The head of a hand can opener carries wheel, knife and spring on top of a sliding bar. Datum: the bar's axis and the base's deck, head down; x points to the can.

- Bar: 20 mm square stainless tube, wall 1.2, corners 2. The head lands on a collar at z = 1.5.
- Upright arbor on the datum axis, in two bushes: 14 x 10 mm from z = 26.9, and 8 x 10 mm, the length including a 12 x 1 mm flange whose top is at 15.5.
- Wheel and washer, 26.6 mm across, z = 15.5 to 26.5.
- Spring, 25.2 outside and 17.2 inside, z = 30 to 58; above it a 26.75 mm slider.
- Knife holder, 27 mm wide, rocking on a 5 mm rivet at x = 42, z = 58.
- Two 3 x 20 mm rim pins along x from 1.5, at y = ±16.5, z = 24.5.

Loads: wheel 600 N sideways, spring 645 N, each pin 250 N upward. Washed daily. 4,000 a year.

A deep cavity with many seats, washed every day, points to an investment casting in stainless 304. Only the seats and holes are machined. The 27, 14 and 8 mm bores share the arbor's axis, so they are cut in one set-up, from 0.4 mm of stock in the two cored ones.

The cavity is 28 mm wide and open to the front, so the holder slides in and the mould can reach it. Its side walls are 3 mm in the body and 5 mm beside the wheel. A 16.8 mm post on its floor holds the upper bush and centres the spring.

Below, an 8 mm stub repeats the bar's outline and keeps the weld away from the foot. A 17.2 mm spigot lines up the tube.

The foot's front rises as a ramp, 2 mm out over 8 mm, and leads a can's rim up to the wheel. The pins sit 10.5 mm deep and stick out under two ears. A 3 mm hole drains the lower seat to the back.

The model, in FreeCAD:

```python
"""Head."""

import FreeCAD as App
import Part
from FreeCAD import Vector

BAR = 20
BAR_R = 2
BAR_WALL = 1.2
COLLAR_H = 1.5
HEAD_TOP, BAND_Z, BODY_Z, FOOT_Z, EAR_Z = 73.5, 52, 31.5, 18.5, 26.2
BAND_R, BAND_FRONT, BODY_BACK, BODY_CORNER, GUSSET_X, EAR_FRONT = 20, 49, -15.3, 11.5, 43.5, 22.5
FOOT_BACK, FOOT_FRONT, FOOT_FACET, CHEEK_BACK = -16, 12, -2.5, -10.5
RAMP_H = 8  # the foot's front rises from the bar's face as a ramp, which leads the can's rim up to the wheel
BODY_HALF, CHEEK_HALF, FOOT_HALF = 17, 19, 13
ROOM_HALF, ROOM_BACK, ROOM_CORNER, ROOF_Z, FLOOR_Z, FLOOR_FRONT = 14, -9.5, 6, 69, 30, 12
STUB_L, SPIGOT, SPIGOT_L = 8, BAR - 2 * BAR_WALL - 0.4, 16  # the stub has the bar's section and keeps the weld away from the foot
BORE = 27
BORE_Z, BORE_STOCK = 60, 0.4
PIVOT_X, PIVOT_Z, PIVOT_D = 42, 58, 5
RIM_PIN_D, RIM_PIN_Z = 3, 24.5
RIM_PIN_L = 20
RIM_PIN_X = 1.5
RIM_PIN_Y = 16.5
RIVET_PLAY = 0.1
WHEEL_Z, WHEEL_H = 15.5, 9
DISC_T = 2
END_PLAY = 0.4
SHOULDER_Z = WHEEL_Z + WHEEL_H + DISC_T
ARBOR_D = 12
PILOT_D = 6
PILOT_L = 10
BEARING_L = 10
BEARING_WALL = 1
THRUST_T = 1
JOURNAL_SEAT, PILOT_SEAT = ARBOR_D + 2 * BEARING_WALL, PILOT_D + 2 * BEARING_WALL
SLOT_Z0, SLOT_Z1 = WHEEL_Z - THRUST_T, SHOULDER_Z + END_PLAY
POST_D, POST_TOP = 16.8, SLOT_Z1 + BEARING_L  # it holds the journal's bush and centres the spring
PILOT_HOLE_Z = WHEEL_Z - PILOT_L - 2
DRAIN_D, DRAIN_Z = 3, PILOT_HOLE_Z + 1.6  # from the pilot's seat to the back

X, Y, Z = Vector(1, 0, 0), Vector(0, 1, 0), Vector(0, 0, 1)


def cylinder(r, h, z):
    return Part.makeCylinder(r, h, Vector(0, 0, z))


def prism(points, direction):
    return Part.Face(Part.makePolygon(points + points[:1])).extrude(direction)


def side_prism(points, half):
    """An outline in x and z, extruded by half to each side."""
    return prism([Vector(x, -half, z) for x, z in points], Vector(0, 2 * half, 0))


def square_bar(side, r, h, z):
    bar = Part.makeBox(side, side, h, Vector(-side / 2, -side / 2, z))
    return bar.makeFillet(r, [e for e in bar.Edges if is_along(e, Z)])


def is_along(edge, axis):
    return edge.Curve.TypeId == "Part::GeomLine" and abs(edge.Curve.Direction.dot(axis)) > 0.9999


def head_casting():
    sides = Part.makePolygon([
        Vector(0, -BAND_R, BAND_Z),
        Vector(BAND_FRONT, -BAND_R, BAND_Z),
        Vector(BAND_FRONT, BAND_R, BAND_Z),
        Vector(0, BAND_R, BAND_Z),
    ])
    arc = Part.Arc(Vector(0, BAND_R, BAND_Z), Vector(-BAND_R, 0, BAND_Z), Vector(0, -BAND_R, BAND_Z))
    head = Part.Face(Part.Wire(sides.Edges + [arc.toShape()])).extrude(Vector(0, 0, HEAD_TOP - BAND_Z))
    head = head.makeFillet(3.5, [e for e in head.Edges if is_along(e, Y)])
    head = head.makeFillet(1.2, [e for e in head.Edges if not (is_along(e, Y) or is_along(e, Z))])

    body = side_prism(
        [(BODY_BACK, FLOOR_Z), (EAR_FRONT, FLOOR_Z), (EAR_FRONT, BODY_Z), (GUSSET_X, BAND_Z), (BODY_BACK, BAND_Z)],
        BODY_HALF,
    )
    body = body.makeFillet(BODY_CORNER, [e for e in body.Edges if is_along(e, Z) and e.CenterOfMass.x < 0])
    head = head.fuse(body).removeSplitter()
    # the body's outline under the band, without its front edge
    outline = App.BoundBox(
        BODY_BACK - 0.1, -BODY_HALF - 0.1, BAND_Z - 0.1,
        GUSSET_X + 0.1, BODY_HALF + 0.1, BAND_Z + 0.1,
    )
    head = head.makeFillet(
        1, [e for e in head.Edges if outline.isInside(e.BoundBox) and e.CenterOfMass.x < GUSSET_X - 0.1]
    )

    head = head.fuse(head_foot()).removeSplitter()

    stub = square_bar(BAR, BAR_R, STUB_L, COLLAR_H - STUB_L)
    spigot_z = COLLAR_H - STUB_L - SPIGOT_L
    spigot = square_bar(SPIGOT, 1.5, SPIGOT_L, spigot_z)
    spigot = spigot.makeChamfer(1, [e for e in spigot.Edges if e.BoundBox.ZMax < spigot_z + 0.1])
    return (
        head.fuse(stub)
        .fuse(spigot)
        .cut(head_room())
        .cut(cylinder(BORE / 2 - BORE_STOCK, HEAD_TOP, FLOOR_Z))
        .fuse(cylinder(POST_D / 2, POST_TOP - FLOOR_Z, FLOOR_Z))
        .cut(cylinder(JOURNAL_SEAT / 2 - BORE_STOCK, BEARING_L, SLOT_Z1))
        .removeSplitter()
    )


def head_foot():
    """The foot with the cheeks and their ears."""
    foot = side_prism(
        [
            (FOOT_BACK, COLLAR_H), (BAR / 2, COLLAR_H), (FOOT_FRONT, COLLAR_H + RAMP_H), (FOOT_FRONT, EAR_Z),
            (EAR_FRONT, EAR_Z), (EAR_FRONT, BODY_Z), (FOOT_BACK, BODY_Z),
        ],
        CHEEK_HALF,
    )
    foot = foot.makeFillet(1.5, [
        e for e in foot.Edges
        if is_along(e, Y) and e.CenterOfMass.x > EAR_FRONT - 0.1 and e.CenterOfMass.z < EAR_Z + 0.1
    ])
    facet = prism(
        [Vector(FOOT_BACK, CHEEK_HALF, 0), Vector(FOOT_BACK, FOOT_HALF + 0.5, 0), Vector(FOOT_FACET, CHEEK_HALF, 0)],
        Vector(0, 0, BODY_Z),
    )
    foot = foot.cut(facet).cut(facet.mirror(Vector(0, 0, 0), Y)).removeSplitter()
    foot = foot.makeFillet(6, [e for e in foot.Edges if is_along(e, Z) and e.CenterOfMass.x < 0])
    foot = foot.makeChamfer(1, [
        e for e in foot.Edges if e.BoundBox.ZMin > BODY_Z - 0.1 and e.CenterOfMass.x < EAR_FRONT - 0.1
    ])
    slope = prism(
        [
            Vector(-EAR_FRONT, FOOT_HALF, COLLAR_H),
            Vector(-EAR_FRONT, CHEEK_HALF, COLLAR_H),
            Vector(-EAR_FRONT, CHEEK_HALF, FOOT_Z),
        ],
        Vector(2 * EAR_FRONT, 0, 0),
    )
    return foot.cut(slope).cut(slope.mirror(Vector(0, 0, 0), Y))


def head_room():
    """The room for spring and holder, open to the front, and the wheel slot under its floor."""
    room = Part.makeBox(
        BAND_FRONT - ROOM_BACK, 2 * ROOM_HALF, ROOF_Z - FLOOR_Z, Vector(ROOM_BACK, -ROOM_HALF, FLOOR_Z)
    )
    room = room.makeFillet(ROOM_CORNER, [e for e in room.Edges if is_along(e, Z) and e.CenterOfMass.x < 0])
    room = room.makeFillet(
        1, [e for e in room.Edges if not is_along(e, Z) and e.CenterOfMass.x < BAND_FRONT - 0.1]
    )
    slot = side_prism(
        [
            (FOOT_BACK, SLOT_Z0), (BAND_FRONT, SLOT_Z0), (BAND_FRONT, FLOOR_Z),
            (FLOOR_FRONT, FLOOR_Z), (FLOOR_FRONT, SLOT_Z1), (FOOT_BACK, SLOT_Z1),
        ],
        ROOM_HALF,
    )
    back = Part.makeBox(BAND_R, 2 * BAND_R, SLOT_Z1 - SLOT_Z0, Vector(CHEEK_BACK - BAND_R, -BAND_R, SLOT_Z0))
    return room.fuse(slot).fuse(back).removeSplitter()


head = head_casting()
for d, z in (BORE, BORE_Z), (JOURNAL_SEAT, SLOT_Z0), (PILOT_SEAT, PILOT_HOLE_Z):
    head = head.cut(cylinder(d / 2, HEAD_TOP, z))

pivot = Part.makeCylinder((PIVOT_D + RIVET_PLAY) / 2, 4 * BAND_R, Vector(PIVOT_X, -2 * BAND_R, PIVOT_Z), Y)
rim_pins = [
    Part.makeCylinder(RIM_PIN_D / 2, RIM_PIN_L, Vector(RIM_PIN_X - 1, y, RIM_PIN_Z), X)
    for y in (-RIM_PIN_Y, RIM_PIN_Y)
]
drain = Part.makeCylinder(DRAIN_D / 2, -FOOT_BACK, Vector(FOOT_BACK, 0, DRAIN_Z), X)

result = head.cut([pivot, *rim_pins, drain]).removeSplitter()
Part.show(result)
```
